The top of a steam cleaner's cabinet has to shed hose water and show three signal lamps.

Datum: top edge of the front panel, at mid-width on its outer face, mm.
- Side panels: outer faces 179 to each side, leaning in 3.6°. Their tops follow an eaves line that rises 12° towards the rear, from 6 above the datum.
- M4 screws come through each side panel 46, 177 and 506 behind the front, 16 below the eaves line. The lid's surface there lies 3.5 inside the panel's outer face, behind a gasket.
- Rear panel: outer face 599 behind at datum height, leaning in 3.6°; it ends 4 below the eaves line.
- Front panel: clearance holes for M4 at 0 and ±154, 9 below its top edge, with the nuts in the frame behind it; a 2 mm gasket lies between lid and panel.
- Lamps: 22 mm necks, 32 mm bezels, 36 mm deep behind the sheet.
- One M4 earth stud.
- 120 a year; tooling money is short.

Water should run off and meet few upward-facing joints. The top therefore keeps the 12° slope of the side panels, and four bevels, 33 mm high, lead down to the walls. At the front a skirt hangs outside the panel and laps it by 26 mm, as low as the side flanges reach; at the rear the lap is about 26 mm too. The rear skirt stands 1 mm clear of its panel, because a touching one would leave no room for paint or folding error. The side flanges go inside instead, so those joints face upwards and rely on their gaskets; they carry six pressed-in M4 nuts for the side panels' screws.

A drawn lid would need a press tool that 120 a year can't repay. This one is cut from a single 1.5 mm DC01 sheet and folded at 5 mm inner radius. The mitres are welded shut, because open corners would leak, then ground flush and powder-coated. Below the mitres the side flanges run on to both skirts, and those seams are welded too, from outside, so that the beads clear the panels' edges. Flanges that ended behind the panels' faces would leave 4.5 mm open at the front skirt, with the electrical bay behind it, and 2 mm at the rear one.

A slot of 1.5 mm remains between each flange and the front panel's edge, and water driven up under the skirt could pass the gasket's ends and enter the electrical bay there. The front panel's designer is therefore asked to cut that gasket 352 mm long and 26 high, not 344 and 18, so that it presses on both flanges and reaches down to the skirt's lower edge. The rear panel leaves a like slot, which stays open under its skirt; it leads only into the wet bay, whose deck drains.

The lamps sit in 22.3 mm holes near the high rear edge, where they are seen from farthest off. At 67 mm pitch there is 35 mm between bezels.

The model, in build123d:

```python
"""Lid. Four bevels. The skirts lap over the front and rear panels, and the side flanges lie behind the side gaskets.
The mitres are welded shut and ground after folding, and drawn open.
So are the seams where the side flanges meet the skirts, which are welded from outside.
The solid lies in the top's own frame: its origin is the middle of the top's front edge, 35 behind the brief's datum and 47 above it,
with y up the 12 degree slope and z square to the top. The heights below are taken from the floor, 898 under the datum"""

from math import cos, radians, sin, tan
from build123d import *

BASE_W = 440
BASE_D = 640
DECK_Z = 245
BASE_T = 2
LEAN, LID_SLOPE, LID_R = 3.6, 12, 5
SHEET_T = 1.5
SEAL_T = 2
GAP = 0.2
INSET = SHEET_T + SEAL_T
LID_EDGE_Y, LID_EDGE_Z = 35, 945
BEVEL_H, BEVEL_SIDE, BEVEL_REAR, SKIRT_H, SKIRT_LOW, SKIRT_OVER = 33, 24, 30, 30, 872, 2.5
REAR_GAP = 1  # between rear skirt and panel, for paint and folding error
SKIRT_SCREW_Z = 889
SKIRT_PITCH = 154
EAVE_SCREW_Y = (46, 177, 506)
EAVE_SCREW_IN = 16
LAMP_HOLE = 22.3
LAMP_Y = 450
LAMP_PITCH = 67
STOP_AT = (100, 789)
BREAKERS_AT = (71, 369)
CLEAR = {3: 3.4, 4: 4.5, 5: 5.5, 6: 6.6, 8: 9}
CLINCH = {3: (4.2, 6.3, 1.5), 4: (5.4, 7.9, 2), 5: (6.4, 8.7, 2), 6: (8.7, 11, 4)}  # hole, body, height
UP, DOWN, LEFTWARD, RIGHTWARD, FORWARD, BACKWARD = (Vector(v) for v in ((0, 0, 1), (0, 0, -1), (-1, 0, 0), (1, 0, 0), (0, -1, 0), (0, 1, 0)))
CUT = Mode.SUBTRACT


def at_x(x):
    return Plane((x, 0, 0), BACKWARD, RIGHTWARD)


def at_y(y):
    return Plane((0, y, 0), RIGHTWARD, FORWARD)


def at_z(z):
    return Plane.XY.offset(z)


def meet(a, b, c):
    """The point that three planes share."""
    (p, u), (q, v), (r, w) = ((plane.z_dir, plane.z_dir.dot(plane.origin)) for plane in (a, b, c))
    return (q.cross(r) * u + r.cross(p) * v + p.cross(q) * w) / p.dot(q.cross(r))


def seat(wall, a, b):
    """The place on a wall where two planes cross it, facing out."""
    return Plane(meet(wall, a, b), wall.x_dir, wall.z_dir).location


def behind(place, depth):
    """The place that deep behind another, facing the other way."""
    return place * Pos(0, 0, -depth) * Rot(180, 0, 0)


def bevel(wall, end, width):
    """The plane of the lid's bevel along one wall."""
    high, low = meet(TOP, wall.offset(-width), end), meet(EAVES, wall, end)
    along = TOP.z_dir.cross(wall.z_dir).normalized()
    return Plane(high, along, (low - high).cross(along))


FRONT = at_y(0)
RIGHT = Plane((BASE_W / 2, 0, DECK_Z), BACKWARD, (cos(radians(LEAN)), 0, sin(radians(LEAN))))
LEFT = Plane((-BASE_W / 2, 0, DECK_Z), FORWARD, (-cos(radians(LEAN)), 0, sin(radians(LEAN))))
REAR = Plane((0, BASE_D, DECK_Z), LEFTWARD, (0, cos(radians(LEAN)), sin(radians(LEAN))))
TOP = Plane((0, LID_EDGE_Y, LID_EDGE_Z), RIGHTWARD, (0, -sin(radians(LID_SLOPE)), cos(radians(LID_SLOPE))))
EAVES = TOP.offset(-BEVEL_H)
SIDES = (RIGHT, LEFT)
SKIRT = FRONT.offset(INSET)
REAR_SKIRT = REAR.offset(REAR_GAP + SHEET_T)
FRONT_BEVEL, REAR_BEVEL = bevel(SKIRT, at_x(0), LID_EDGE_Y + INSET), bevel(REAR_SKIRT, at_x(0), BEVEL_REAR)
SKIRT_SCREWS = [seat(SKIRT, at_x(k * SKIRT_PITCH), at_z(SKIRT_SCREW_Z)) for k in (-1, 0, 1)]
EAVE_SCREWS = [seat(side, at_y(y), EAVES.offset(-EAVE_SCREW_IN)) for side in SIDES for y in EAVE_SCREW_Y]
LAMPS = [seat(TOP, at_x(k * LAMP_PITCH), at_y(LAMP_Y)) for k in (-1, 0, 1)]
STOP, BREAKERS = (seat(FRONT, at_x(x), at_z(z)) for x, z in (STOP_AT, BREAKERS_AT))
EARTHS = {"Base": Pos(-150, 70, DECK_Z),
          "Front panel": behind(STOP * Pos(0, -48, 0), SHEET_T) * Rot(0, 0, 90),
          "Right panel": behind(seat(RIGHT, at_y(501), at_z(480)), SHEET_T) * Rot(0, 0, 180),
          "Left panel": behind(seat(LEFT, at_y(80), at_z(445)), SHEET_T) * Rot(0, 0, -90),
          "Rear panel": behind(seat(REAR, at_x(60), at_z(415)), SHEET_T) * Rot(0, 0, 180),
          "Lid": behind(seat(REAR_BEVEL, at_x(-90), TOP.offset(-BEVEL_H / 2)), SHEET_T)}
STUDS = {name: place * Pos(0, 0, -(BASE_T if name == "Base" else SHEET_T)) for name, place in EARTHS.items()}


def prism(plane, points, depth, mode=Mode.ADD):
    with BuildSketch(plane) as sketch:
        Polygon(*points, align=None)
    extrude(sketch.sketch, amount=depth, dir=plane.z_dir, mode=mode)


def drill(places, d, depth=8):
    """Holes that reach that far to each side of their places."""
    with Locations(*places):
        Cylinder(d / 2, 2 * depth, mode=CUT)


def corners(face, sides):
    return [meet(face, a, b) for a, b in zip(sides[-1:] + sides, sides)]


def flat(face, sides, t, mode=Mode.ADD):
    """A plate behind a plane, bounded by other planes."""
    points = [face.to_local_coords(p) for p in corners(face, sides)]
    prism(face, [(p.X, p.Y) for p in points], -t, mode)


def fold(t, *walls, radius=None):
    """Folded sheet, with an inner radius of one thickness if none is given. Each wall is (its plane, the planes round it), and the metal lies behind the first.
    A wall is bent from the first earlier wall that it borders; where two others border each other they leave a seam."""
    radius = radius or t
    middles = [sum(corners(*wall), Vector()) / len(wall[1]) for wall in walls]
    border = lambda i, k: walls[i][0] in walls[k][1] and walls[k][0] in walls[i][1]
    parents = {i: next(k for k in range(i) if border(i, k)) for i in range(1, len(walls))}
    normals, convex = [walls[0][0].z_dir], {}
    for i, k in parents.items():
        convex[i] = (middles[i] - middles[k]).dot(normals[k]) < 0
        normal = walls[i][0].z_dir
        normals.append(normal if ((middles[k] - middles[i]).dot(normal) < 0) == convex[i] else -normal)
    edges = {}
    for i, (face, sides) in enumerate(walls):
        trimmed, neighbours = list(sides), {}
        for k in (k for k in range(len(walls)) if k != i and border(i, k)):
            n = neighbours[k] = sides.index(walls[k][0])
            half = tan(radians(normals[i].get_angle(normals[k])) / 2)
            child = i if parents.get(i) == k else k if parents.get(k) == i else None
            setback = t * half + GAP / 2 if child is None else (radius + t if convex[child] else radius) * half
            corner, inward = meet(face, sides[n], sides[n - 1]), normals[i].cross(normals[k]).cross(normals[i]).normalized()
            trimmed[n] = Plane(corner, z_dir=inward if (middles[i] - corner).dot(inward) > 0 else -inward).offset(setback)
        points = corners(face, trimmed)
        edges.update({(i, k): (points[n], points[(n + 1) % len(points)]) for k, n in neighbours.items()})
        flat(Plane(face.origin, face.x_dir, normals[i]), trimmed, t)
    for i, k in parents.items():
        along, start = normals[k].cross(normals[i]).normalized(), edges[k, i][0]
        spans = [sorted((p - start).dot(along) for p in edges[pair]) for pair in ((k, i), (i, k))]
        low, high = max(span[0] for span in spans), min(span[1] for span in spans)
        with BuildSketch(Plane(start, along, along.cross(normals[k]))) as section:
            Polygon((low, -t), (high, -t), (high, 0), (low, 0), align=None)
        revolve(section.sketch, Axis(start + normals[k] * (-radius - t if convex[i] else radius), along), normals[k].get_angle(normals[i]))


def nut_holes(places, size):
    drill(places, CLINCH[size][0])


own = TOP.location.inverse()
local = lambda *planes: [Plane(own * plane.location) for plane in planes]
flanges = [side.offset(-INSET) for side in SIDES]
slopes, flanges = local(*(bevel(flange, at_y(0), BEVEL_SIDE) for flange in flanges)), local(*flanges)
top, front, rear, skirt, rear_skirt, hem = local(TOP, FRONT_BEVEL, REAR_BEVEL, SKIRT, REAR_SKIRT, EAVES.offset(-SKIRT_H))
first, last = local(*(face.offset(-SHEET_T - GAP) for face in (SKIRT, REAR_SKIRT)))  # the flanges run on to the skirts' inner faces
with BuildPart() as lid:
    fold(SHEET_T, (top, [front, slopes[0], rear, slopes[1]]),
         *((slope, [top, front, flange, rear]) for slope, flange in zip(slopes, flanges)),
         (front, [top, slopes[0], skirt, slopes[1]]), (rear, [top, slopes[0], rear_skirt, slopes[1]]),
         *((flange, [slope, first, hem, last]) for slope, flange in zip(slopes, flanges)),
         (skirt, [front, *local(RIGHT.offset(SKIRT_OVER), at_z(SKIRT_LOW), LEFT.offset(SKIRT_OVER))]), (rear_skirt, [rear, flanges[0], hem, flanges[1]]),
         radius=LID_R)
    drill([own * p for p in LAMPS], LAMP_HOLE)
    drill([own * p for p in SKIRT_SCREWS], CLEAR[4])
    nut_holes([own * p for p in EAVE_SCREWS], 4)
    drill([own * STUDS["Lid"]], 4)

result = lid.part
```
